Three single-core power cables rise through one opening in the steel floor of an indoor switchgear bay. This part closes the opening round them.

Positions are from the middle of the opening, lengthwise first.
- The opening is 250 × 76 mm.
- The cables are 32 mm across and stand at -95, 0 and 95 mm. Each carries up to 630 A at 50 Hz.
- Each cable has a rubber grommet. Its neck is 44 mm across and 2 mm wide, between flanges of 50 mm.
- The floor has captive M6 nuts at ±110, ±52 mm.
- The floor is free for 145 mm lengthwise and 90 mm crosswise, each way from the middle.
- Cleats higher up carry the cables, so only the grommets load this part.
- 1,200 are needed a year.

Each cable passes through its own closed hole, and that decides the material. Steel closed round a single 630 A conductor would be magnetised 50 times a second and heat up. Aluminium is not magnetic. The steel floor may stay steel, because its one opening surrounds all three phases, whose fields nearly cancel.

The part is a flat laser-cut blank, which needs no tooling at 1,200 a year. It is 2 mm thick and has 44 mm holes, to match the neck of the grommets. The holes leave 51 mm of sheet between them.

At 276 × 126 mm the plate overlaps the opening by 13 mm at the ends and 25 mm along the sides. The longer sides take the four 6.6 mm screw holes, which lie 14 mm outside the opening. The outer grommets' flanges end 5 mm short of the opening's ends, so they don't foul the floor.

The part in CadQuery (millimetres):

```python
"""Gland plate."""

import cadquery as cq

CLEAR = {3: 3.4, 4: 4.5, 5: 5.5, 6: 6.6, 8: 9, 10: 11, 12: 13.5}
SHEET = 2
BUSHING_PITCH = 95

result = (
    cq.Workplane("XY")
    .rect(276, 126)
    .extrude(SHEET)
    .edges("|Z")
    .fillet(4)
    .faces(">Z")
    .workplane(origin=(0, 0, SHEET))
    .pushPoints([(-BUSHING_PITCH, 0), (0, 0), (BUSHING_PITCH, 0)])
    .hole(44)
    .faces(">Z")
    .workplane(origin=(0, 0, SHEET))
    .rarray(2 * 110, 2 * 52, 2, 2)
    .hole(CLEAR[6])
)
```
